This worm turns a valve by hand through a gearwheel, a few strokes a week at most, and must hold the valve when the hand lets go.

- Datum: middle of the worm on its shaft's axis.
- Gearwheel: 37 teeth, pitch diameter 92.84 mm, normal module 2.5, right-hand helix of 4.93 degrees, 20 degree pressure angle. Its axis crosses at 90 degrees, 60.92 mm away.
- Shaft: 12 mm, with a 4 mm cross hole 23 mm from the datum; the spring pin is 22 mm long.
- Thrust bearings: one at each end, 12 x 26 x 4 mm, against fixed faces 32 mm either side of the datum.
- Clutch: the shaft runs in two eccentrics with a throw of 5 mm. They turn through 90 degrees, and the worm with them, to bring it into mesh for the hand; when air drives the valve, the worm stands clear of the gearwheel.
- Load: 70 N m at the gearwheel, which is 1,500 N along the shaft, and 5.4 N m of torque.
- Greased and enclosed.
- 2,000 a year.

The centre distance sets the pitch diameter: 2 × 60.92 − 92.84 = 29 mm. With a single start the lead is π × 92.84 / 37 = 7.88 mm and the lead angle 4.9 degrees. That is under the friction angle of 5.7 degrees at a coefficient of 0.1, so the worm holds the valve.

Between the bearings there is 64 − 8 = 56 mm; the worm is 55.7 mm long and keeps 0.3 mm of play.

The thread takes the middle 36 mm, bevelled at both ends. Beyond it the worm drops to 22 mm necks, just under the thread's root of 22.75 mm, so the threading tool runs out freely. One neck also carries the cross hole, and its diameter matches the pin's length.

It is C45, bored, turned and screw-cut in one chucking, which keeps thread and bore concentric. The thread is induction hardened, since sliding under 1,500 N would wear soft steel.

The model, in build123d:

```python
"""Worm."""

from math import atan, cos, degrees, pi, radians, tan
from build123d import *

X = Vector(1, 0, 0)
Z = Vector(0, 0, 1)
MODULE, WHEEL_TEETH, WORM_D, WORM_L, WORM_CUT, WORM_NECK = 2.5, 37, 29, 55.7, 36, 22
LEAD_ANGLE = degrees(atan(MODULE / WORM_D))
WHEEL_D = MODULE * WHEEL_TEETH / cos(radians(LEAD_ANGLE))
LEAD = pi * WHEEL_D / WHEEL_TEETH
SWING = 90
SHAFT_D = 12
CROSS_PIN = 4
WORM_PIN_Y = 23
BACKLASH = 0.2


def boss(d, at, way, length, mode=Mode.ADD):
    add(Solid.make_cylinder(d / 2, length, Plane(at, z_dir=way)), mode=mode)


def hole(d, at, way, depth):
    boss(d, at, way, depth, Mode.SUBTRACT)


def turned(outline, way=Z, rounds=()):
    """An outline of (radius, place along the axis), revolved; rounds are (corner, radius)."""
    plane = Plane.XZ if way == Z else Plane((0, 0, 0), x_dir=Z, z_dir=Z.cross(way))
    with BuildPart() as part:
        with BuildSketch(plane) as section:
            with BuildLine():
                Polyline(*outline, close=True)
            make_face()
            for corner, radius in rounds:
                fillet(section.vertices().sort_by_distance((*outline[corner], 0))[0], radius)
        revolve(axis=Axis((0, 0, 0), way))
    return part.part


WORM_AHEAD = 22  # degrees: the thread meets its gap squarely while the eccentrics still turn it
WORM_TIP, WORM_ROOT, WORM_PHASE = WORM_D / 2 + MODULE, WORM_D / 2 - 1.25 * MODULE, LEAD * ((SWING - WORM_AHEAD) / 360 - 0.5)
WORM_GAP = LEAD / 2 + BACKLASH - 2.5 * MODULE * tan(radians(20))  # width of the groove's floor

neck, end, cut = WORM_NECK / 2, WORM_L / 2, WORM_CUT / 2
mouth = WORM_GAP / 2 + (WORM_TIP + 0.5 - WORM_ROOT) * tan(radians(20))
with BuildPart() as turn:
    with BuildLine():
        Helix(LEAD, LEAD, WORM_D / 2)
    with BuildSketch(Plane.XZ):
        Polygon((WORM_ROOT, -WORM_GAP / 2), (WORM_TIP + 0.5, -mouth), (WORM_TIP + 0.5, mouth), (WORM_ROOT, WORM_GAP / 2), align=None)
    sweep(is_frenet=True)
with BuildPart() as worm:
    add(turned([(SHAFT_D / 2, -end), (neck, -end), (neck, -cut), (WORM_TIP, 3 - cut), (WORM_TIP, cut - 3), (neck, cut), (neck, end), (SHAFT_D / 2, end)]).rotate(Axis.Z, 90))
    for k in range(-4, 3):
        add(turn.part.moved(Pos(0, 0, WORM_PHASE + k * LEAD)), mode=Mode.SUBTRACT)
    hole(CROSS_PIN, (-WORM_D, 0, WORM_PIN_Y), X, 2 * WORM_D)

result = worm.part
```
